Inside a robot's spring balancer, a rod pulls a plate that squeezes three nested springs. Design the plate. Distances along the axis are from the rod's end.

- Rod: 50 mm across, with an M20 thread in its end.
- Springs: outside diameters 250, 196 and 152 mm, wire 24, 19 and 15 mm. They must start 4 mm in front of the rod's end, and the inner one must be kept central.
- Together they push with up to 32 kN, about half of it from the outer spring, and with 15 kN at least.
- The cylinder round it is 256 mm in bore at its narrowest; the plate must not touch it.
- Behind, the lid's rim comes within 24 mm of the rod's end, and its middle within 44 mm.
- It makes a stroke of 236 mm with every full swing of the arm.

The springs push the disc's rim back while the screw holds its middle, so its front face is in tension, and the load rises and falls as the arm swings. A thick disc of ductile iron bears that: cast near its shape, then turned all over. At 248 mm across, it supports nearly the whole outer spring and stays 4 mm off the cylinder.

The plate is 20 mm thick, from 16 mm behind the rod's end to the spring seat 4 mm in front. At 32 kN the springs bend it with about 0.84 kN m across a diameter, which averages some 55 MPa. At 15 kN it is 26 MPa, so the stress swings by some 15 MPa either way. Ductile iron endures about 120 either way even when notched, which leaves room for the peaks round the hub.

In front is a hub 120 mm across and 12 mm high. It fits inside the inner spring, which has 152 − 30 = 122 mm, and centres it. The rod sits 16 mm deep in the hub, in a 50.06 mm bore. One M20 screw from behind, through a 22 mm hole, draws it tight. The screw's head ends 36 mm behind the rod's end, clear of the lid.

CAD program (FreeCAD, mm):

```python
"""Piston."""

import FreeCAD as App
import Part
from FreeCAD import Vector

SPRING_SPIGOT = 60
PISTON = [(11, -16), (123, -16), (124, -15), (124, 3), (123, 4), (SPRING_SPIGOT, 4), (SPRING_SPIGOT, 14), (SPRING_SPIGOT - 2, 16), (26, 16), (25.03, 15),
          (25.03, 0), (11, 0)]

outline = Part.makePolygon([Vector(r, 0, z) for r, z in PISTON + PISTON[:1]])
blank = Part.Face(outline).revolve(Vector(0, 0, 0), Vector(0, 0, 1), 360)

result = blank
Part.show(result)
```
